- Base on which a tipping tray's hinge and drive are built at the bench. It then drops onto a turntable as one unit.
- Datum: turntable axis (x, y in mm) and its flat, 180 across.
- Turntable: M6 threads at (±54, 62) and (±22, -66); 4 mm dowels stand up at (±60, -30). A slip ring flange, 50 across, fills the middle.
- Two hinge blocks at x ±35: M5 threads from below at y 55 and 73, dowels pointing down at y 39 and 64.
- Two spring posts: M5 from below at (60, 2) and (60, 32).
- Two rubber buffers with M6 studs at (±45, -45).
- A link's end swings at x 35 to 51, y 8 to 26, and dips 2 below the plate's top, which must lie 5 above the flat.
- Loads: 500 N down between the posts; on the hinge, at y 110, up to 640 N up at the block at x 35 and 370 N down at the other.
- 600 a year.

Blocks and posts are screwed on from below, yet the underside must lie flat on the turntable. That calls for countersunk screws. An M5 countersink goes 2.85 mm deep, so the 5 mm plate keeps 2.15 mm of straight hole under each head.

Sheet 5052 is enough, because the turntable backs the plate nearly everywhere. The block at x 35, which pulls upward, has an M6 screw 19 mm beside it. The disc is laser-cut to 178 mm, 1 mm inside the flat all round; threads, countersinks and dowel holes follow on the mill.

Each pair of dowels meets one reamed hole and one slot, 4 x 6 mm, which points at its partner. The pair sets position and direction, and its spacing needn't match.

The 54 mm bore clears the slip ring's flange by 2 mm. A window of 18.5 x 24 mm lets the link's end dip into the plate's thickness. The buffers screw into M6 threads, so their height can be set before they are locked. Their 18 mm studs are cut to 17 mm and deburred before they go in. Uncut, they would end only 0.3 mm above the turntable, and a buffer set lower than that would hold the plate off the flat. Cut, they leave 1.3 mm for setting, and still fill 3.7 mm of the plate's thread.

CAD program (FreeCAD, mm):

```python
"""Hinge plate."""

import FreeCAD as App
import Part
from FreeCAD import Vector

CLEAR = {3: 3.4, 4: 4.5, 5: 5.5, 6: 6.6}
SINK = 2.24  # ISO 10642 head, in thread diameters
DOWEL = (4, 10)
DOWEL_SLOT = 6  # a pair of dowels is pressed into one piece; the other has a hole and a slot, this long and H7 wide
HINGE_Y = 110
BASE_D, BASE_T, BASE_BORE, BASE_WINDOW = 178, 5, 54, (18.5, 24)  # the hinge plate: tray and tipping drive are built on it, and come off with its four screws
BASE_SCREWS, BASE_DOWELS = [(s * x, y) for x, y in ((54, 62), (22, -66)) for s in (-1, 1)], [(s * 60, -30) for s in (-1, 1)]
BLOCK_X = 28
BLOCK_T = 14
BLOCK_SCREW_Y, BLOCK_DOWEL_Y = (55, 73), (39, 64)
BARS = [(-155, -26), (35, 12)]
ANCHOR_AT = (-93, -54)
ANCHOR_T = 16
ANCHOR_X = 52
RELIEF_Y = 15
BUFFERS = [(s * 45, HINGE_Y + BARS[0][0]) for s in (-1, 1)]  # their studs are cut to 17, and end 1.3 above the turntable
BLOCK_SCREWS, BLOCK_DOWELS = ([(s * (BLOCK_X + BLOCK_T / 2), y) for s in (-1, 1) for y in ys] for ys in (BLOCK_SCREW_Y, BLOCK_DOWEL_Y))
ANCHOR_SCREWS = [(ANCHOR_X + ANCHOR_T / 2, HINGE_Y + ANCHOR_AT[0] + s * RELIEF_Y) for s in (-1, 1)]


def drilled(spot, d, depth):
    return Part.makeCylinder(d / 2, depth, Vector(*spot, 0))


def dowel_slot(spot, other):
    """It points at the pair's other dowel, so that it sets the direction and leaves their distance free."""
    r = DOWEL[0] / 2
    along = Vector(other[0] - spot[0], other[1] - spot[1], 0).normalize()
    across = Vector(-along.y, along.x, 0) * r
    a = Vector(*spot, 0) - along * (DOWEL_SLOT / 2 - r)
    b = Vector(*spot, 0) + along * (DOWEL_SLOT / 2 - r)
    outline = Part.Wire([
        Part.LineSegment(a - across, b - across).toShape(),
        Part.Arc(b - across, b + along * r, b + across).toShape(),
        Part.LineSegment(b + across, a + across).toShape(),
        Part.Arc(a + across, a - along * r, a - across).toShape(),
    ])
    return Part.Face(outline)


def sunk(spot, d, depth):
    """Clearance hole and seat for an ISO 10642 screw."""
    seat = Part.makeCone(SINK * d / 2, 0, SINK * d / 2, Vector(*spot, 0))
    return [drilled(spot, CLEAR[d], depth), seat]


def base_window():
    length, width = BASE_WINDOW
    corner = Vector(ANCHOR_X - 0.3 - length, HINGE_Y + ANCHOR_AT[0] - width / 2, 0)
    window = Part.makeBox(length, width, BASE_T, corner)
    return window.makeFillet(1.5, [e for e in window.Edges if e.BoundBox.ZLength > BASE_T / 2])


BASE_DOWEL_PAIRS = [BASE_DOWELS, BLOCK_DOWELS[:2], BLOCK_DOWELS[2:]]  # slot and hole, for the turntable and for each hinge block
BASE_DOWEL_HOLES = [hole for _, hole in BASE_DOWEL_PAIRS]

plate = Part.makeCylinder(BASE_D / 2, BASE_T)
plate = plate.cut(Part.makeCylinder(BASE_BORE / 2, BASE_T))
plate = plate.cut(base_window())  # the link's lower eye and its screw's head
for spot in BLOCK_SCREWS + ANCHOR_SCREWS:
    for tool in sunk(spot, 5, BASE_T):
        plate = plate.cut(tool)
for d, spots in ((CLEAR[6], BASE_SCREWS), (6, BUFFERS), (DOWEL[0], BASE_DOWEL_HOLES)):
    for spot in spots:
        plate = plate.cut(drilled(spot, d, BASE_T))
for pair in BASE_DOWEL_PAIRS:
    plate = plate.cut(dowel_slot(*pair).extrude(Vector(0, 0, BASE_T)))

result = plate.removeSplitter()
Part.show(result)
```
